- Front wall and floor of a slope mower's electrics bay, welded between side plates 612 mm apart.
- Datum: centreline, x rearward, z from the ground.
- Cover seal: underside at z 575.5, above x 260.
- Rear panel: front face x 445; M6 screws at z 366, y 0 and ±270.
- Gear motors: 130 mm across, axis x 236, z 307; keep 5 mm off.
- Side fans reach down to z 394.
- Driver plate behind the wall, y -207 to 275, z 428 to 575.5; its front needs outside air. M5 screws at y -198 and 266, z 470 and 560.
- Connectors at z 407: M30 at y -140, -35, 70; M25 at 17, 195; M16 at ±235, ±268.
- Floor units, M5 at (x, y): (345, -165), (345, 95), (348, 212), (348, 272), (400, -200), (400, -140), (328, 135), (400, 135).
- Carries 3 kg on the wall, 1 kg on the floor. Rain may get in.
- 400 a year.

One sheet of 1.5 mm DC01 makes wall, floor and rear lip with three folds, so no seam lies under the electrics. All holes are laser-cut in the flat.

A square corner at x 260, z 350 would lie 49 mm from the gear motors' axis, inside their 65 mm radius. A 35 mm slope between wall and floor passes 72 mm from it and leaves 7 mm. The floor at z 350 stays well below the fans.

The wall is open from z 440 upward, between y -189 and 257. The driver plate behind it meets outside air there and still overlaps the wall by 18 mm at each side and 12 mm below.

The rear lip is 30 mm high and takes the panel's M6 press-in nuts. M5 nuts go into the floor, since 1.5 mm is too thin to tap. Two 6 mm holes in the rear corners drain it while the mower stands level or tail down. Nose down on a slope, water runs to the floor's front fold, 135 mm ahead of them, and would stay there, so two more 6 mm holes lie just behind that fold, at x 305, y ±291, clear of its bend.

CAD program (CadQuery, mm):

```python
"""Bay tray."""

from math import pi, tan
import cadquery as cq

SIDES = (-1, 1)  # left, right

PLATE_T, SKIN_T = 4, 1.5
OUTER_Y = 310
INNER_Y = OUTER_Y - PLATE_T
TOP_Z = 580
BAY_X, BAY_FLOOR, BAY_CHAMFER, BAY_LIP, BAY_T = (260, 445), 350, 35, 30, 1.5
SEAL_GAP = 3
BAY_TOP = TOP_Z - SKIN_T - SEAL_GAP
BAY_WINDOW_Y, BAY_WINDOW_Z = (-189, 257), 440
LEAD_Z = 407
GLAND_YS = (17, 195)
GLAND_D = 25
SIGNAL_YS = (235, 268)
POWER_PLUG = (30, 36, 80)
SIGNAL_PLUG = (16, 20, 45)
COVER_SCREW_YS = (-270, 0, 270)
PANEL_SCREW_ZS = (366, 470)
SINK_Y = (-207, 275)
SINK_SCREWS = [(y, z) for y in (SINK_Y[0] + 9, SINK_Y[1] - 9) for z in (470, 560)]
EACH_SIGNAL = [s * y for s in SIDES for y in SIGNAL_YS]
DRIVER_YS = (-140, -35, 70)
BUS_AT = (345, -35)
BUS_PITCH = 260
CONTACTOR_AT = (364, 135)
CONTACTOR_PITCH = 72
FUSE_BOX_AT = (348, 242)
FUSE_BOX_PITCH = 60
DIODE_AT = (400, -170)
DIODE_PITCH = 60
FLOOR_SCREWS = [(x, y + s * pitch / 2) for (x, y), pitch in ((BUS_AT, BUS_PITCH), (FUSE_BOX_AT, FUSE_BOX_PITCH), (DIODE_AT, DIODE_PITCH)) for s in SIDES]
FLOOR_SCREWS += [(CONTACTOR_AT[0] + s * CONTACTOR_PITCH / 2, CONTACTOR_AT[1]) for s in SIDES]
CLINCH_HOLE = {4: 5.4, 5: 6.4, 6: 8.7}


def along(corners):
    """Picks the edges that run across the tray through these corners (x, z) of its section."""
    return lambda edge: any((edge.Center() - cq.Vector(x, 0, z)).Length < 0.01 for x, z in corners)


front, rear = BAY_X
shift = BAY_T * tan(pi / 8)  # how far the inside corners of the 45 degree bends move along the sheet
outside = [
    (front, BAY_TOP),
    (front, BAY_FLOOR + BAY_CHAMFER),
    (front + BAY_CHAMFER, BAY_FLOOR),
    (rear, BAY_FLOOR),
    (rear, BAY_FLOOR + BAY_LIP),
]
inside = [
    (front + BAY_T, BAY_TOP),
    (front + BAY_T, BAY_FLOOR + BAY_CHAMFER + shift),
    (front + BAY_CHAMFER + shift, BAY_FLOOR + BAY_T),
    (rear - BAY_T, BAY_FLOOR + BAY_T),
    (rear - BAY_T, BAY_FLOOR + BAY_LIP),
]
bay = cq.Workplane("XZ").polyline(outside + inside[::-1]).close().extrude(INNER_Y, both=True)
bay = bay.edges("|Y").filter(along(inside[1:-1])).fillet(BAY_T)
bay = bay.edges("|Y").filter(along(outside[1:-1])).fillet(2 * BAY_T)

window = (
    cq.Workplane("XY")
    .box(BAY_T, BAY_WINDOW_Y[1] - BAY_WINDOW_Y[0], TOP_Z - BAY_WINDOW_Z, centered=False)
    .edges("|X and <Z")
    .fillet(6)
    .translate((front, BAY_WINDOW_Y[0], BAY_WINDOW_Z))
)
bay = bay.cut(window)

# front wall
bay = bay.copyWorkplane(cq.Workplane("YZ", origin=(front, 0, 0)))
for ys, d in ((GLAND_YS, GLAND_D), (DRIVER_YS, POWER_PLUG[0]), (EACH_SIGNAL, SIGNAL_PLUG[0])):
    bay = bay.pushPoints([(y, LEAD_Z) for y in ys]).circle((d + 0.3) / 2).cutBlind(BAY_T)
bay = bay.pushPoints(SINK_SCREWS).circle(5.5 / 2).cutBlind(BAY_T)

# rear lip
bay = (
    bay.copyWorkplane(cq.Workplane("YZ", origin=(rear, 0, 0)))
    .pushPoints([(y, PANEL_SCREW_ZS[0]) for y in COVER_SCREW_YS])
    .circle(CLINCH_HOLE[6] / 2)
    .cutBlind(-BAY_T)
)

# floor
bay = (
    bay.copyWorkplane(cq.Workplane("XY", origin=(0, 0, BAY_FLOOR)))
    .pushPoints(FLOOR_SCREWS)
    .circle(CLINCH_HOLE[5] / 2)
    .cutBlind(BAY_T)
    .pushPoints([(x, s * (INNER_Y - 15)) for x in (front + BAY_CHAMFER + 10, rear - 15) for s in SIDES])
    .circle(6 / 2)
    .cutBlind(BAY_T)  # drains, for nose down and tail down
)

result = bay
```
